- A removable unit of ballast that sets an underwater vehicle's buoyancy in steps of 0.25 kg.
- Up to six hang in a stack on two level M6 studs, 48 mm apart. The studs stand 70 mm out of the end of a block 96 mm wide and 40 mm high, at half its height. A washer and locknut, 8.6 mm together, must fit on each stud too.
- The studs lie 70.5 mm below the axis of a hull whose bore has a radius of 107 mm.
- A compass works in the same tube.
- Dry air inside the hull; the crew adds and removes plates by hand.
- 120 a year.

Six plates and the nuts must share 70 mm of stud, which leaves about 10 mm a plate. An aluminium plate of 0.25 kg with the block's outline would be some 25 mm thick. Steel would fit, but it would pull on the compass. Brass does both jobs.

I take the block's own outline, 96 × 40 mm, whose lower corners clear the bore by more than 4 mm. At 8 mm thick, less the holes, the volume is 30.2 cm³, or 0.256 kg. Six make 48 mm, and with washer and nut 57 mm, so each stud still shows thread.

The plate is a length of flat bar, sawn off and drilled in a jig. Two 6.6 mm holes slide easily over the studs. It is symmetrical, so it can't be put on the wrong way round.

The model, in FreeCAD:

```python
"""Trim plate, drawn lying flat: the studs run along Z, and Y points up in the vehicle. The origin is the middle of one broad face, halfway between the studs."""

import FreeCAD as App
import Part
from FreeCAD import Vector

WEIGHT_SIZE = (60, 96, 40)
TRIM_PLATE_T = 8
TRIM_STUD_Y = 24
DOWN = Vector(0, 0, -1)
CLEARANCE = {2: 2.4, 2.5: 2.9, 3: 3.4, 4: 4.5, 5: 5.5, 6: 6.6}

TRIM_STUDS = (-TRIM_STUD_Y, TRIM_STUD_Y)
TRIM_PLATE_HOLES = [Part.makeCylinder(CLEARANCE[6] / 2, TRIM_PLATE_T + 2, Vector(y, 0, TRIM_PLATE_T + 1), DOWN) for y in TRIM_STUDS]

_, width, height = WEIGHT_SIZE
plate = Part.makeBox(width, height, TRIM_PLATE_T, Vector(-width / 2, -height / 2, 0))
plate = plate.cut(TRIM_PLATE_HOLES)

result = plate
Part.show(result)
```
